This fixed scale lets a spectrophotometer's dial, marked every 5 nm, be read to 1 nm through a small window above. It stands on a flat cover plate with M3 threads 66 mm in front of the dial's axis, 5 and 14 mm to its right; above that plate, a gear wheel of 55 mm radius on the same axis spans 2.6 to 9.6 mm, and the dial, 72 mm across and 1 mm thick, has its top at 27.5 mm. The dial is read straight in front of its axis, its scale rises to the right by 0.33° per nanometre, the vernier carries no load, and parallax must not add to the reading; 2,000 a year.

Parallax disappears if both scales lie in one plane, so this one must reach up past the gear and finish level with the dial. A folded strip of 1 mm 5052 does that with two bends: foot, upright and top.

The upright stands 57.5 mm from the axis, 2.5 mm clear of the wheel's teeth. The top is cut to a radius of 36.3 mm, 0.3 mm from the dial's edge.

Six lines are spaced 9 nm apart, each 1 nm short of two dial divisions. That makes them 1.9 mm apart, easier to tell apart than lines 4 nm apart would be. The zero line is 5 mm long and the others 3 mm. They run to the right, so the strip reaches 19 mm that way and only 7 mm to the left.

It is anodised black and the lines are filled white.

CAD program (CadQuery, mm):

```python
"""Vernier. The index stands on the cover plate, level with the dial, and reads it to 1 nm without parallax.

The origin is on the dial's axis, at the dial's underside, 26.5 mm above the cover plate; the front is -Y.
"""

import cadquery as cq

PLATE = 2
SHORTEST = 190
LONGEST = 1100
BOX_TOP = 110
MODULE = 1
WHEEL_TEETH = 108
DIAL_SWEEP = 300
DIAL_D, DIAL_Z, DIAL_T, TICK, VERNIER_GAP = 72, 138.5, 1, 5, 0.3
VERNIER_SCREWS = [(x, -66) for x in (5, 14)]
STUD_Z = BOX_TOP + PLATE


def dial_angle(nm):
    return DIAL_SWEEP * (nm - SHORTEST) / (LONGEST - SHORTEST)


def vernier_ticks():
    return [(dial_angle(SHORTEST + (2 * TICK - 1) * k) - 90, -0.1, 3 if k else 5) for k in range(TICK + 1)]


def engraving(ticks):
    lines = cq.Workplane("XY")
    for angle, start, end in ticks:
        lines = lines.union(
            cq.Workplane("XY", origin=(0, 0, DIAL_T))
            .transformed(rotate=(0, 0, angle))
            .center(DIAL_D / 2 + VERNIER_GAP + (start + end) / 2, 0)
            .rect(end - start, 0.2)
            .extrude(-0.3)
        )
    return lines


top, foot, leg = DIAL_T / 2, STUD_Z - DIAL_Z + DIAL_T / 2, -MODULE * WHEEL_TEETH / 2 - 4
half, inner, outer = DIAL_T / 2, DIAL_T, 2 * DIAL_T

# The section of a sheet that is bent along a centre line.
vernier = (
    cq.Workplane("YZ", origin=(-7, 0, 0))
    .moveTo(3 - DIAL_D / 2, top + half)
    .lineTo(leg - half + outer, top + half)
    .tangentArcPoint((-outer, -outer))
    .lineTo(leg - half, foot + half + inner)
    .tangentArcPoint((-inner, -inner))
    .lineTo(leg - 14, foot + half)
    .lineTo(leg - 14, foot - half)
    .lineTo(leg + half - outer, foot - half)
    .tangentArcPoint((outer, outer))
    .lineTo(leg + half, top - half - inner)
    .tangentArcPoint((inner, inner))
    .lineTo(3 - DIAL_D / 2, top - half)
    .close()
    .extrude(26)
)
vernier = vernier.cut(cq.Workplane("XY").circle(DIAL_D / 2 + VERNIER_GAP).extrude(2 * DIAL_T, both=True))
vernier = vernier.cut(
    cq.Workplane("XY", origin=(0, 0, foot)).pushPoints(VERNIER_SCREWS).circle(1.7).extrude(DIAL_T, both=True)
)
vernier = vernier.cut(engraving(vernier_ticks()))

result = vernier
```
